Please design the pinion that drives the last wheel of a tape feeder's gear train. It also carries the wheel that drives it, and the two turn as one on a fixed bronze post. Measure forward from the rear face of the post's head. The head is 5.2 mm across and 0.45 mm thick, the journal 3.96 mm. The plate that holds the post begins at 2.8 mm, and the sprocket turns 0.3 mm behind the head. The last wheel has 63 teeth, module 0.5, 20°; it ends at 1.2 mm, and its axis is 20.25 mm away. The carried wheel is 25 mm across and 1.2 mm thick, with a 7.0 mm bore. It overlaps the last wheel, so it must start at 1.4 mm. A stalled motor puts 20 N·mm x 4.8 = 96 N·mm through the pair. Up to 94 rpm, in steps, lightly greased. Yearly need: 4,000.

The centre distance asks for 2 x 20.25 / 0.5 - 63 = 18 teeth, just enough to avoid undercut at 20°.

The teeth are 1.4 mm long: 1.2 mm in mesh and 0.2 mm that keeps the two wheels apart. At a pitch radius of 4.5 mm they carry 96 / 4.5 = 21 N, or about 21 / (1.2 x 0.5 x 0.31) = 113 MPa in bending. Hobbed and nitrided 42CrMo4 takes that and resists wear.

In front of the teeth a hub 1.3 mm long takes the carried wheel. It is 7.05 mm across with a straight knurl, which bites into the wheel's bore and passes the torque. The tooth roots measure 7.75 mm, so the ends of the teeth form a shoulder that sets the wheel's place.

A recess of 5.5 x 0.5 mm in the rear takes the post's head. The 4.0 mm bore is ground after nitriding.

The part in FreeCAD (millimetres):

```python
"""Second pinion."""

from math import acos, cos, degrees, pi, radians, sin, tan

import FreeCAD as App
import Part
from FreeCAD import Vector


def polar(r, angle):
    return Vector(r * cos(radians(angle)), r * sin(radians(angle)), 0)


BACK = 2  # back wall; the tape runs in front of it
TAPE = 8
LANE = TAPE + 0.5  # tape track 8.5
FACE = BACK + LANE
WEB = FACE - 2  # inside of the frame's face
END_PLAY = 0.1
LEAD_IN = 0.15
MODULE, BACKLASH = 0.5, 0.03
SECOND_PINION = 18
REAR_GEARS = 4.7
FRONT_GEARS = 6.1
GEAR_PLATE_T = 1
GEAR_PLATE_W = WEB - GEAR_PLATE_T
PINION_L, PINION_HUB_D, PINION_RECESS_D = GEAR_PLATE_W - END_PLAY - REAR_GEARS, 7, 5.5
HUB_PRESS = 0.05
GEAR_POST_D = 4
GEAR_POST_HEAD = (5.2, 0.5)


def gear(module, teeth, backlash=0):
    """Involute teeth of 20 degrees, the first on +x, each thinner by backlash; the gaps have round bottoms."""
    pitch = module * teeth / 2
    base, tip, root = pitch * cos(radians(20)), pitch + module, pitch - 1.25 * module
    start = max(base, pitch - 0.9 * module)
    middle = (start + tip) / 2

    def half(r):
        roll = acos(base / r)
        return degrees((pi * module / 2 - backlash) / (2 * pitch) + tan(radians(20)) - radians(20) - tan(roll) + roll)

    edges = []
    for k in range(teeth):
        at = 360 * k / teeth
        arcs = [
            [polar(r, at - half(r)) for r in (start, middle, tip)],
            [polar(tip, at + side * half(tip)) for side in (-1, 0, 1)],
            [polar(r, at + half(r)) for r in (tip, middle, start)],
            [polar(r, at + a) for r, a in ((start, half(start)), (root, 180 / teeth), (start, 360 / teeth - half(start)))],
        ]
        edges += [Part.Arc(*points).toShape() for points in arcs]
    return Part.Face(Part.Wire(edges))


teeth = SECOND_PINION
hub_from = FRONT_GEARS - REAR_GEARS
hub_to = PINION_L

hub = Part.makeCylinder((PINION_HUB_D + HUB_PRESS) / 2, hub_to - hub_from, Vector(0, 0, hub_from))
hub = hub.makeChamfer(LEAD_IN, [e for e in hub.Edges if e.BoundBox.ZMin > hub_to - 0.01])

piece = gear(MODULE, teeth, BACKLASH).extrude(Vector(0, 0, hub_from))
piece = piece.fuse(hub).removeSplitter()
piece = piece.cut(Part.makeCylinder(GEAR_POST_D / 2, PINION_L))
piece = piece.cut(Part.makeCylinder(PINION_RECESS_D / 2, GEAR_POST_HEAD[1]))

result = piece
Part.show(result)
```
